To draw from a capped vial, an autosampler first drives this hollow needle through the septum with 18 N, then lets a thinner needle of 0.8 mm slide through it while air flows down the gap between them. It is bonded into a holder with a 1.65 mm bore that starts 51.5 mm above the required point and ends at 65.7 mm. It meets water and organic solvents, must not core the septum, and is a wear part; the first fit alone takes 1,000 a year.

The inner needle sets the bore. At 1.1 mm there is 0.15 mm all round it, enough for air to pass and for the needles to slide without rubbing. An outside diameter of 1.6 mm fits the holder and leaves a 0.25 mm wall.

That wall must not buckle. With 51.5 mm standing free and the point unguided, the limit is π² × 193,000 × 0.25 / (4 × 51.5²) = 45 N, two and a half times the piercing force.

The length is 62 mm, so 10.5 mm sits in the holder for the bond. Drawn 316 tube resists the solvents and comes in this size, so it is only cut and pointed. The point is ground at 30° to the axis, which makes it 2.8 mm long, and then polished. Its tip slits the septum, but the heel, the rear edge of the slanted opening, could still punch out a plug up to 1.1 mm wide if it stayed sharp. After polishing, the inner edge of the heel is therefore given a radius of 0.1 mm by blasting, with the tip masked. This takes up 0.37 mm of the 0.5 mm of ground face at the heel. The model carries the radius all round the opening; beside the tip, where the edge is blunt anyway, it takes only 0.03 mm and may be left out. The first needles must then be tried on the septa in use, for coring and for piercing with 18 N, before the rest are made.

CAD program (build123d, mm):

```python
"""Air needle."""

import math
from build123d import *

RIGHT = (1, 0, 0)
BACK = (0, 1, 0)
UP = (0, 0, 1)
CUT = Mode.SUBTRACT
AIR_NEEDLE = (1.6, 1.1, 62, 60)
HEEL_R = 0.1  # blasted, with the tip masked; a sharp heel could core the septum


def at(point, way=UP, across=None):
    """A place whose z runs along way."""
    return Plane(point, x_dir=across or (BACK if abs(way[0]) > 0.9 else RIGHT), z_dir=way).location


def rect(u0, u1, v0, v1, r=0):
    return [(u0, v0, r), (u1, v0, r), (u1, v1, r), (u0, v1, r)]


def sketch(corners):
    """A face from its corners (u, v), each with a radius if it is rounded."""
    if sum(a[0] * b[1] - a[1] * b[0] for a, b in zip(corners, corners[1:] + corners[:1])) < 0:
        corners = corners[::-1]
    points, runs = [Vector(c[:2]) for c in corners], []
    for k, corner in enumerate(corners):
        p, r = points[k], corner[2] if len(corner) > 2 else 0
        a, b = (points[k - 1] - p).normalized(), (points[(k + 1) % len(points)] - p).normalized()
        half = math.radians(a.get_angle(b)) / 2
        reach = r / math.tan(half)
        runs.append((p + a * reach, p + (a + b).normalized() * (r / math.sin(half) - r), p + b * reach) if r else (p,))
    with BuildSketch() as face:
        with BuildLine():
            for run, following in zip(runs, runs[1:] + runs[:1]):
                if len(run) == 3:
                    ThreePointArc(*run)
                if (following[0] - run[-1]).length > 1e-5:
                    Line(run[-1], following[0])
        make_face()
    return face.sketch


def prism(axis, start, end, corners, draft=0, mode=Mode.ADD, end_r=0):
    """Extrudes an outline along x, y or z from start to end; draft narrows it on the way, and end_r rounds its far edges."""
    k = "xyz".index(axis)
    spot = lambda level, u=0, v=0: Vector(*[u, v][:k], level, *[u, v][k:])
    plane = Plane(at(spot(start), tuple(spot(math.copysign(1, end - start)))))
    outline = sketch([(*tuple(plane.to_local_coords(spot(start, u, v)))[:2], *r) for u, v, *r in corners])
    with BuildPart() as tool:
        extrude(outline, amount=abs(end - start), taper=draft)
        if end_r:
            fillet(tool.faces().sort_by(Axis.Z)[-1].edges(), end_r)
    add(plane * tool.part, mode=mode)


def turned(profile, mode=Mode.ADD):
    """Revolves corners (r, z) about z."""
    revolve(Plane.XZ * sketch(profile), Axis.Z, mode=mode)


def needle(outside, bore, length, bevel):
    with BuildPart() as tube:
        turned(rect(bore / 2, outside / 2, 0, length))
        prism("y", -outside, outside, [(-outside / 2, 0), (outside / 2, outside * math.tan(math.radians(bevel))), (outside / 2, 0)], mode=CUT)
    return tube.part


with BuildPart() as tube:
    add(needle(*AIR_NEEDLE))
    fillet(tube.faces().sort_by(Axis.Z)[0].inner_wires()[0].edges(), HEEL_R)  # inner edge of the slanted opening

result = tube.part
```
